The rear of a fogger's duct is the air intake of a 350 mm fan whose blades start 42 inside the duct's end. Close it so that fingers stay out, to ISO 13857, while the fan still breathes freely. The duct is 448 wide between its walls and 445 high over its outsides, with 25 high floor edges standing inside the walls. M4 screws come through each wall 12 in from the end, 100 above and below mid-height. A pull knob with an M5 thread goes in the middle. The guard comes off whenever the fan is serviced, and it lives in wet, chemical air. Plan on 100 a year.

Free breathing means an open area near the fan's own disc of 962 cm². I cut 16 rings of 8 mm slots in 1 mm 304, which gives about 910 cm². ISO 13857 wants 20 mm behind an 8 mm slot, and the blades are 43 away.

A slot is only safe while it stays 8 wide. The webs between rings are just 2.5, so 24 spokes cut them short: the longest is about 49 mm, and a finger cannot easily bend it aside.

The edges fold into a shallow pan. Its 24 mm sides go between the walls and carry clinch nuts for the screws; they stop short of the floor edges. They measure 447 over their outsides, 1 less than the gap between the walls: at the full 448, a bend a few tenths out jams a guard that has to come off at every service. The screws draw the thin walls in over the 0.5 left at each side. Lips of 14 reach over the top and under the floor with 0.5 play, so the guard hangs in place while the screws go in. Everything is laser-cut from one blank, and no tool is bought.

CAD program (CadQuery, mm):

```python
"""Guard. The rear wall, and the fan's intake. It seats on the duct's end: its sides go between the walls, its lips over the lid and under the floor.
The origin is the middle of its outer face, 2 behind the duct's end; z points into the duct and y up."""

import cadquery as cq

SIDES = (-1, 1)
CLEAR = {3: 3.4, 4: 4.5, 5: 5.5, 6: 6.6, 8: 9}  # ISO 273 medium
CLINCH = {4: (5.4, 7.9, 2), 5: (6.4, 8.7, 2)}  # shank, body, height
HEAD_W = 450
HEAD_H = 445
SKIN = 1
FLOOR_FLANGE = 25
DUCT_W = HEAD_W - 2 * SKIN
NOTCH = 4
GUARD_T, GUARD_FLANGE, GUARD_LIP, GUARD_PLAY, GUARD_SCREW_IN, GUARD_SCREW_Z = 1, 24, 14, 0.5, 14, 100
GUARD_Z = (HEAD_H - GUARD_PLAY) / 2
GUARD_SLOT, GUARD_WEB, GUARD_FIRST, GUARD_RINGS, GUARD_SPOKES = 8, 2.5, 48, 16, 24  # ISO 13857: a slot of 8 needs 20 to the blades


def channel(plane, t, width, flange):
    """The section of a sheet on z = 0 with a flange at each side; sizes are outside, inside radii are one thickness."""
    half, bend = width / 2, 2 * t
    return (
        cq.Workplane(plane)
        .moveTo(-half, flange)
        .lineTo(-half, bend)
        .tangentArcPoint((-half + bend, 0), relative=False)
        .lineTo(half - bend, 0)
        .tangentArcPoint((half, bend), relative=False)
        .lineTo(half, flange)
        .lineTo(half - t, flange)
        .lineTo(half - t, bend)
        .tangentArcPoint((half - bend, t), relative=False)
        .lineTo(-half + bend, t)
        .tangentArcPoint((-half + t, bend), relative=False)
        .lineTo(-half + t, flange)
        .close()
    )


def slot_rings(rings, spokes):
    """Rings of slots too narrow for a finger, on spokes so close that it cannot bend the webs apart."""
    slots = cq.Sketch()
    for k in reversed(range(rings)):
        outer = GUARD_FIRST + k * (GUARD_SLOT + GUARD_WEB)
        slots = slots.circle(outer).circle(outer - GUARD_SLOT, mode="s")
    return slots.parray(DUCT_W / 4, 0, 360, spokes).rect(DUCT_W / 2, GUARD_WEB, mode="s").reset()


# The sides have the play at each wall, and the screws draw the walls in over it
sides = channel("XZ", GUARD_T, DUCT_W - 2 * GUARD_PLAY, GUARD_FLANGE).extrude(GUARD_Z - FLOOR_FLANGE - 1, both=True)
lips = channel("YZ", GUARD_T, HEAD_H + GUARD_PLAY + 2 * GUARD_T, GUARD_LIP).extrude(DUCT_W / 2 - NOTCH, both=True)

screws = (
    cq.Workplane("YZ")
    .pushPoints([(side * GUARD_SCREW_Z, GUARD_SCREW_IN) for side in SIDES])
    .circle(CLINCH[4][0] / 2)
    .extrude(DUCT_W / 2, both=True)
)
centre = cq.Workplane("XY").circle(CLEAR[5] / 2).extrude(GUARD_T)
slots = cq.Workplane("XY").placeSketch(slot_rings(GUARD_RINGS, GUARD_SPOKES)).extrude(GUARD_T)

result = sides.union(lips).cut(screws).cut(centre).cut(slots)
```
